In an ISO-K 100 joint between a pump and a chamber, the rubber O-ring (110.5 mm bore, 5.3 mm cord) sits round a centring ring whose 3.9 mm web, 111.5 mm across, sets the distance between the flanges. A second ring is needed round the outside of the cord, to keep it from spreading when the clamps close, and it must find its own place on the pump's flange, 130 mm across with a 0.5 mm bevel, before the chamber is lowered. Normal air surrounds it, the joint is baked at up to 100 °C, and 400 are needed a year.

Rubber hardly compresses, so the ring's bore has to leave the squeezed cord somewhere to go. At 124.5 mm bore the space beside the web is 6.5 mm wide and 3.9 mm high, 25 mm². The cord's section is 22 mm², so it fills most of that space without locking the flanges apart.

The body is 3.9 mm thick, the same as the web, so both flanges rest on metal inside and outside the seal and can't tilt. Below it hangs a collar 2 mm deep with a 130.2 mm bore. It drops over the pump's flange with 0.1 mm of play all round and centres the ring by itself. The outside is 132 mm, which leaves the collar 0.9 mm thick; it only locates and carries no clamping force.

The ring is closed and turned from 6061-T6 tube, with parallel faces. It lies outside the vacuum, so it needs no seal finish.

CAD program (CadQuery, mm):

```python
"""Outer ring. Its collar centres it on the ISO-K 100 flange."""

import cadquery as cq

SLIP = 0.1
EDGE = 0.5
ISO_D = 130
LIP_H = 2
WEB_T = 3.9
OUTER_D = 132
OUTER_BORE = 124.5

collar = ISO_D + 2 * SLIP

result = (
    cq.Workplane("XY")
    .workplane(offset=-LIP_H)
    .circle(OUTER_D / 2)
    .extrude(LIP_H + WEB_T)
    .faces(">Z")
    .edges()
    .chamfer(EDGE)
    .cut(cq.Workplane("XY").workplane(offset=-LIP_H).circle(collar / 2).extrude(LIP_H))
    .cut(cq.Workplane("XY").circle(OUTER_BORE / 2).extrude(WEB_T))
)
```
